The cover closes the lower end of a 16 mm air cylinder and lets the piston rod through. It sits in an 18 mm hard-anodised seat, between a shoulder where the bore narrows to 16 mm and a retaining face 7.5 mm below that. It has to seal both in the seat and on the rod.

The rod is polished stainless, 5.96 mm across, and moves 13 mm at up to 0.3 m/s. Other guides carry all side load. A rubber bumper ring, 10 mm outside and 6.5 mm inside, is stuck to the inner face. Air reaches 8 bar, which pushes the cover out with 181 N. The seat's lead-in starts at the retaining face and ends 1.1 mm above it, so nothing may seal there. Make six a year.

Brass runs well on a polished stainless rod and turns to a good finish in seal grooves, so the cover is one turned brass piece with no separate bush.

It is 17.96 mm across, a close sliding fit in the seat, and 7.5 mm long to fill the space between shoulder and retaining face. The 6 mm bore leaves 0.04 mm on the rod.

Two standard O-rings do the sealing. The rod's sits in an inner groove with an 8.45 mm floor, which squeezes its 1.5 mm cord by 17%. The outer one sits on a 15.6 mm floor and is squeezed 20% in the seat. Its groove starts 4 mm above the lower face, well past the lead-in. A 0.3 mm chamfer on the upper rim eases the cover in, and another at the lower mouth of the bore breaks that edge.

The model, in FreeCAD:

```python
"""Rod cover."""

import FreeCAD as App
import Part
from FreeCAD import Vector

SMALL_LEAD = 0.3
RUN = 0.04  # play of running fits, off the shaft
COVER_SEAL = (15.5, 1.5, 15.6, 2)
ROD_SEAL = (5.5, 1.5, 8.45, 2)
COVER_D = 18
COVER_L = 7.5
ROD_D = 6
ROD_SEAL_AT, COVER_SEAL_AT = 1.5, 4


def turned(*profile):
    """Revolves a half section of (diameter, z) about z."""
    points = [Vector(d / 2, 0, z) for d, z in profile]
    face = Part.Face(Part.makePolygon(points + points[:1]))
    return face.revolve(Vector(0, 0, 0), Vector(0, 0, 1), 360)


def groove(seal, at, d):
    """The groove of an O-ring or guide ring from z = at, in a face of diameter d."""
    floor, width = seal[2:]
    outer = max(floor, d + 1) / 2 if floor < d else floor / 2
    inner = min(floor, d - 1) / 2 if floor > d else floor / 2
    base = Vector(0, 0, at)
    return Part.makeCylinder(outer, width, base).cut(Part.makeCylinder(inner, width, base))


d = COVER_D - RUN
cover = turned((0, 0), (d, 0), (d, COVER_L - SMALL_LEAD), (d - 2 * SMALL_LEAD, COVER_L), (0, COVER_L))
cover = cover.cut(Part.makeCylinder(ROD_D / 2, COVER_L))
cover = cover.cut(Part.makeCone(ROD_D / 2 + SMALL_LEAD, ROD_D / 2, SMALL_LEAD))
cover = cover.cut(groove(COVER_SEAL, COVER_SEAL_AT, COVER_D))
cover = cover.cut(groove(ROD_SEAL, ROD_SEAL_AT, ROD_D))

result = cover.removeSplitter()
Part.show(result)
```
